Each of the two skids of an underwater robot has a fore and an aft leg, 40 mm wide, whose facing sides are 320 mm apart. A brace joins them well above the ground, held by two M4 screws through each leg, 20 mm apart across its width. Set down hard on one skid, the legs spread with about 20 N. The brace also carries an M4 clip for an 8 mm cable. The cable comes straight down 30 mm aft of mid-length and 21 mm inboard of the brace's centre line, and the clip holds it 11 mm from its screw and 5 mm off its seat. Two are built a year, and weight in the water counts.

With only 20 N to hold, weight decides the material. A bar of 320 x 32 x 10 mm has a volume of 102 cm³. In acetal it weighs about 40 g under water; in aluminium it would be about 175 g. Acetal also takes up little water and holds a cut thread.

It is sawn from strip to fit between the legs. Each end has two M4 threads, 10.5 mm deep and 20 mm apart, and the 10 mm thickness leaves 3 mm of wall on each side of them.

The 32 mm width puts the inboard edge 16 mm from the centre line, just where the clip's seat has to be. A fifth M4 thread goes into that edge 19 mm aft of mid-length, so the clip holds the cable in its straight drop. Turned over, the same piece serves the other skid.

CAD program (CadQuery, mm):

```python
"""Stretcher."""

import cadquery as cq

PITCH = {2.5: 0.45, 3: 0.5, 4: 0.7, 5: 0.8, 10: 1, 16: 1.5}
THREAD_DEPTH = {3: 7, 4: 10.5, 5: 12.5}  # of blind holes
HULL_L = 320
FLOOR_GLAND = (-30, 94)  # where the cable comes down, from the robot's middle; only the first figure, along the brace, is used
FRAME_PITCH = 20
STRETCHER_W = 32
STRETCHER_T = 10
CLIP_REACH = 11


def drilled_depth(d, depth):
    return depth + 3 * PITCH[d]


def tap(places, d, depth):
    """Blind tapped holes: the thread, the tap drill beyond it and the drill's point."""
    core, deep = (d - PITCH[d]) / 2, drilled_depth(d, depth)
    hole = (
        cq.Workplane("XZ")
        .polyline([(0, 0), (0, -deep - 0.6 * core), (core, -deep), (core, -depth), (d / 2, -depth), (d / 2, 0)])
        .close()
        .revolve(360, (0, 0, 0), (0, 1, 0))
        .val()
    )
    return places.eachpoint(lambda place: hole.moved(place), True)


STRETCHER_HOLES = [
    cq.Workplane("ZY", origin=(-HULL_L / 2, 0, 0)).pushPoints([(0, k * FRAME_PITCH / 2) for k in (-1, 1)]),
    cq.Workplane("YZ", origin=(HULL_L / 2, 0, 0)).pushPoints([(k * FRAME_PITCH / 2, 0) for k in (-1, 1)]),
]
STRETCHER_CLIP = cq.Workplane("XZ", origin=(0, -STRETCHER_W / 2, 0)).pushPoints([(FLOOR_GLAND[0] + CLIP_REACH, 0)])

bar = cq.Workplane("XY").box(HULL_L, STRETCHER_W, STRETCHER_T)
for places in [*STRETCHER_HOLES, STRETCHER_CLIP]:
    bar = bar.cut(tap(places, 4, THREAD_DEPTH[4]))

result = bar
```
